The top panel of a hospital robot's cargo frame must shed spills away from cables below. Dimensions are x aft of the drive axle, y from the middle, z from the floor.

- Lies on two 25 mm wide rails at y ±215 and a cross rail at x 357 to 382, all with tops at z 1,220. The welded frame may be 1 mm out.
- M4 screws with 14 mm sealing washers at x -270.5 and 329.5, y ±215.
- Side trims stand at y ±227.5. The front edge is at x -298.
- A yoke and two camera pods stand on it, held from below by 3.9 mm screws at x -285 and -246, y ±140 and ±184. Camera cables pass in 14 mm bushes at x -266, y ±184.
- Emergency stop, 22 mm type with locating lug, at x -185, y 0. Its 29.5 mm collar seals on the panel with a gasket.
- Behind, a cover's top is at z 1,216 and falls at 45° from x 393.
- Wiped with disinfectant; 150 a year.

Water needs one way out, and the rear is the only edge with nothing standing on it. The panel is therefore flat, with its rear edge folded down at 45° into an 18 mm drip lip. The lip runs parallel to the cover's slope, 4 mm above it, so a foam tape can close the gap. The other three edges are left plain for sealant.

It is 1.5 mm DC01, laser-cut, bent once and powder-coated. At 452 mm wide it keeps 1.5 mm from each side trim, more than the frame's error.

For the same reason the four fixing holes are 7 mm. An M4 screw then has 1.5 mm of float each way, and the 14 mm washer still covers the hole. The eight yoke and pod holes are 4.5 mm.

The stop button's hole is 22.3 mm with a 3.2 mm key recess, so twisting the head to reset it can't turn the body. The laser cuts the recess square, so it can end 12.95 mm from the hole's centre, which is 24.1 mm across hole and recess, and the collar covers even its corners by 1.7 mm. With the round corners of a milled recess it would run 1.5 mm deeper, and the collar would cover it by only 0.3 mm, too little for the gasket to keep spills out.

The part in CadQuery (millimetres):

```python
"""Roof."""

import math
import cadquery as cq

SIDES = (-1, 1)
CLEAR = {3: 3.4, 4: 4.5, 5: 5.5, 6: 6.6, 8: 9}  # clearance holes, ISO 273 medium
FIT = 1.5
FLOAT_HOLE = 7
HALF_L = 425
CORNER = 32
MITRE = math.tan(math.radians(22.5))
YOKE_FRONT = -298
YOKE_SCREW_XS = (-285, -246)
YOKE_SCREW_YS = (140, 184)
POD_CABLE_X, POD_CABLE_Y, POD_CABLE_D = -266, 184, 14
REAR_X = 357
ROOF_Z = 1220
ROOF_T = 1.5
DRIP_L = 18
DRIP_GAP = 4
DRIP_X = HALF_L - CORNER + DRIP_GAP * MITRE
PANEL_HOLE, PANEL_KEY_W, PANEL_KEY_OVER = 22.3, 3.2, 24.1  # IEC 60947-5-1 control hole with its key recess
ROOF_STOP_X = -185
POST = 25
FRAME_Y = 215
FRAME_HALF = FRAME_Y + POST / 2
PANEL_HALF = FRAME_HALF - FIT
ROOF_RAIL = (YOKE_FRONT, REAR_X)
ROOF_MID = sum(ROOF_RAIL) / 2
ROOF_SCREW_XS = [ROOF_MID + k * 300 for k in SIDES]

ROOF_SCREWS = [(x, k * FRAME_Y) for x in ROOF_SCREW_XS for k in SIDES]
YOKE_SCREWS = [(x, k * y) for y in YOKE_SCREW_YS for k in SIDES for x in YOKE_SCREW_XS]

top = ROOF_Z + ROOF_T
bend_x = DRIP_X + ROOF_T * MITRE
drip = DRIP_L * math.sqrt(0.5)  # the lip slopes down at 45 degrees
edge = ROOF_T * math.sqrt(0.5)
key_reach = PANEL_KEY_OVER - PANEL_HOLE / 2

# The bent sheet
roof = (
    cq.Workplane("XZ")
    .polyline([
        (YOKE_FRONT, ROOF_Z),
        (DRIP_X, ROOF_Z),
        (DRIP_X + drip, ROOF_Z - drip),
        (DRIP_X + drip + edge, ROOF_Z - drip + edge),
        (bend_x, top),
        (YOKE_FRONT, top),
    ])
    .close()
    .extrude(PANEL_HALF, both=True)
    .edges(cq.selectors.NearestToPointSelector((DRIP_X, 0, ROOF_Z)))
    .fillet(ROOF_T)
    .edges(cq.selectors.NearestToPointSelector((bend_x, 0, top)))
    .fillet(2 * ROOF_T)
)

# Screw holes, cable holes and the hole of a 22 mm control;
# its lug stands in the recess at +y, so that it can't turn
roof = (
    roof.copyWorkplane(cq.Workplane("XY", origin=(0, 0, top)))
    .pushPoints(ROOF_SCREWS)
    .hole(FLOAT_HOLE)
    .pushPoints(YOKE_SCREWS)
    .hole(CLEAR[4])
    .pushPoints([(POD_CABLE_X, k * POD_CABLE_Y) for k in SIDES])
    .hole(POD_CABLE_D)
    .pushPoints([(ROOF_STOP_X, 0)])
    .hole(PANEL_HOLE)
    .pushPoints([(ROOF_STOP_X, key_reach / 2)])
    .rect(PANEL_KEY_W, key_reach)  # laser-cut square, no deeper than the stop's gasket can seal
    .cutThruAll()
)

result = roof
```
